A toothed belt pulls a slide to and fro, and this part holds the belt to it. The belt is 15 mm wide and 2 mm thick over its back. Its upper run lies flat on a steel tongue of the slide, 44 mm wide measured along the belt. The tongue reaches 20 mm past the belt's centre line. It has four M4 threads, 14 mm to each side of its middle along the belt and 13 mm to each side of the belt's centre line. The motor can pull with 75 N at most, and the pull reverses. A fixed wall runs parallel to the belt, 29 mm from its centre line, and the slide must pass it freely. The place is dry but dusty with flour. A fitter must be able to let the belt go and grip it again from above. We build 400 machines a year with one each.

A flat plate over the belt is enough, since friction does the work. The belt is gripped on two faces. With a coefficient of 0.2, holding 75 N takes 75 / 0.4 = 188 N of clamping, or 47 N a screw, which is little for an M4.

The plate is 44 × 40 mm, the width of the tongue and 20 mm to each side of the belt's centre line, so it stays 9 mm from the wall. Its four 4.5 mm holes match the threads. Their edges lie 3.25 mm outside the belt, so the belt needs no holes. At 4 mm thick, the plate spans the belt between the two rows of screws and presses on its full width.

It is laser cut from S235, tumbled so that no burr cuts the belt, and zinc plated.

The model, in build123d:

```python
"""Belt clamp."""

from build123d import *

CLEAR = {3: 3.4, 4: 4.5, 5: 5.5, 6: 6.6, 8: 9, 10: 11}
TONGUE_W = 44
BRACKET_T = 4


def grid(dx, dy, x=0, y=0):
    """The corners of a rectangle of holes."""
    return [(x + i * dx / 2, y + j * dy / 2) for i in (-1, 1) for j in (-1, 1)]


CLAMP_SCREWS = grid(28, 26)

with BuildPart() as clamp:
    with BuildSketch():
        RectangleRounded(TONGUE_W, 40, 3)
        with Locations(*CLAMP_SCREWS):
            Circle(CLEAR[4] / 2, mode=Mode.SUBTRACT)
    extrude(amount=BRACKET_T)

result = clamp.part
```
